Two upright side plates carry the arm of a rehabilitation machine. Front and rear, a bar ties them together and also holds a sheet-metal hood.

1. The plates' inner faces are 160 mm apart. Each plate is 8 thick, with a 6.6 hole on the bar's axis for an M6 x 20 screw.
2. The hood is 0.8 mm sheet. Its inner face lies 6 mm from the bar's axis, and two M4 screws hold it, 50 to each side of the middle.
3. Springs lean the plates and put up to 500 N along the bar, as push or pull.
4. The hood comes off for service, so its threads must last.
5. Ten a year, for indoor use.

The hood lies 6 mm from the axis and needs a flat seat, so a 12 mm square bar fits without a bracket. It is sawn from 6061-T6 and milled to 160, since its length sets the distance between the plates.

Each end has an M6 thread 14 deep. The M6 x 20 screw passes 8 mm of plate and enters by 12, and 3 mm of metal remains round the thread at the flats. At the weakest place, across an M4 hole, 500 N acts on 12 x 12 less 4 x 12 = 96 mm², which is 5 MPa.

The two M4 threads go right through. That gives them the full 12 mm of length, leaves no blind hole for chips, and lets the bar go in with either of those faces toward the hood.

CAD program (CadQuery, mm):

```python
"""Cross bar."""

import cadquery as cq

PITCH = {2: 0.4, 2.5: 0.45, 3: 0.5, 4: 0.7, 5: 0.8, 6: 1, 8: 1.25, 10: 1.5}
CORE = {2.5: 2.05, 3: 2.5, 4: 3.3, 5: 4.2, 6: 5, 8: 6.8, 10: 8.5}
CHEEK_IN = 80
BAR = 12
HOOD_SCREWS_X = (-50, 50)
EAST = ">X"
WEST = "<X"
NORTH = ">Y"


def drill(body, points, out, d, depth):
    """Holes from points on the face that looks toward out."""
    return body.faces(out).workplane(origin=(0, 0, 0)).pushPoints(points).hole(d, depth)


def tap_blind(body, points, out, d, depth):
    body = drill(body, points, out, d, depth)
    return drill(body, points, out, CORE[d], depth + 2 * PITCH[d])


part = cq.Workplane("XY").box(2 * CHEEK_IN, BAR, BAR)
for out in (EAST, WEST):
    part = tap_blind(part, [(0, 0)], out, 6, 14)
part = drill(part, [(x, 0) for x in HOOD_SCREWS_X], NORTH, 4, BAR)

result = part
```
